A servo motor's terminal box is screwed to the flat top of its frame. The joint must keep out dust and water jets (IP65).

Datum: middle of the box foot's front edge; x runs back, y sideways.

- Foot: 60.5 long, 48.5 wide, flat.
- Opening in the foot: front edge at x = 5.1, sides at y = ±21.45, back at x = 55.2. From x = 43.3 the sides run in at 45° to the back.
- In front the opening is only ±15.85 wide as far as x = 17.3, and it keeps 6.75 away from the front screws' centres.
- Four M3 screws at x = 17.3 and 56, y = ±19.
- An earth washer of 8 diameter lies on the frame at (30, 16) and must stay on bare metal.
- Grooves in the frame, with rounded edges, begin at y = ±27; the seal may not reach them.
- Oil mist, about 90 °C at most.
- 6,000 a year.

Both faces are flat, so a sheet gasket seals them. Nitrile stands the oil mist, and a steel-rule die cuts the whole outline with its four holes in one stroke.

The sheet is 1 mm thick, to be squeezed to about 0.8 mm under the screws. Outside it measures 61 x 49.5 mm. It shows 0.5 mm beyond the foot at the back and on each side, and stays 2.25 mm short of the frame's grooves.

The opening follows the box's opening but lies 0.8 mm further in along the sides, the slopes, the back and around the front screws. A gasket that sits slightly off therefore still covers the box's wall. The sides end at y = 20.65, which leaves 0.65 mm to the earth washer.

The screw holes are 3.4 mm. The least rubber outside a hole is 61 − 56 − 1.7 = 3.3 mm, behind the rear screws.

CAD program (OpenSCAD, mm):

```openscad
// Box gasket.

$fn = 96;

GASKET_T = 1;
CLEAR = 3.4;  // clearance holes
BOX_L = 60.5;
BOX_W = 48.5;
BOX_H = 48.5;
BOX_DRAFT = 1;
BOX_SHOULDER = 44.5;
BOX_BACK = 58;
BOX_SCREW_X = [17.3, 56];
BOX_SCREW_Y = 19;
RELIEF_W = 9.6;
BOX_WALL = 2.8;
BOX_FRONT_WALL = 5.5;
BOX_CORNER_WALL = 5.6;
eps = 0.01;

function slope(length, angle) = length * tan(angle);

// The plan of the room in the power box, which passes between the two screw reliefs.
module box_room(wall) {
    half = BOX_W / 2 - wall;
    shoulder = BOX_SHOULDER - slope(wall, 22.5);
    back = BOX_BACK - wall;
    relief = RELIEF_W / 2 - slope(BOX_H, BOX_DRAFT) + wall;
    difference() {
        polygon([
            [BOX_FRONT_WALL - 0.4, -half],
            [shoulder, -half],
            [back, back - shoulder - half],
            [back, half + shoulder - back],
            [shoulder, half],
            [BOX_FRONT_WALL - 0.4, half]
        ]);
        for (side = [1, -1]) {
            hull()
                for (y = [BOX_SCREW_Y, BOX_SCREW_Y + 10])
                    translate([BOX_SCREW_X[0], side * y])
                        circle(relief);
            // the box is solid in its front corners, so the opening is narrower there
            translate([0, side * half])
                square([2 * BOX_SCREW_X[0], 2 * BOX_CORNER_WALL], center = true);
        }
    }
}

difference() {
    linear_extrude(GASKET_T)
        translate([0, -(BOX_W + 1) / 2])
            offset(r = 2) offset(delta = -2)
                square([BOX_L + 0.5, BOX_W + 1]);
    translate([0, 0, -eps])
        linear_extrude(GASKET_T + 2 * eps) {
            box_room(BOX_WALL + 0.8);
            for (x = BOX_SCREW_X, y = [BOX_SCREW_Y, -BOX_SCREW_Y])
                translate([x, y])
                    circle(CLEAR / 2);
        }
}
```
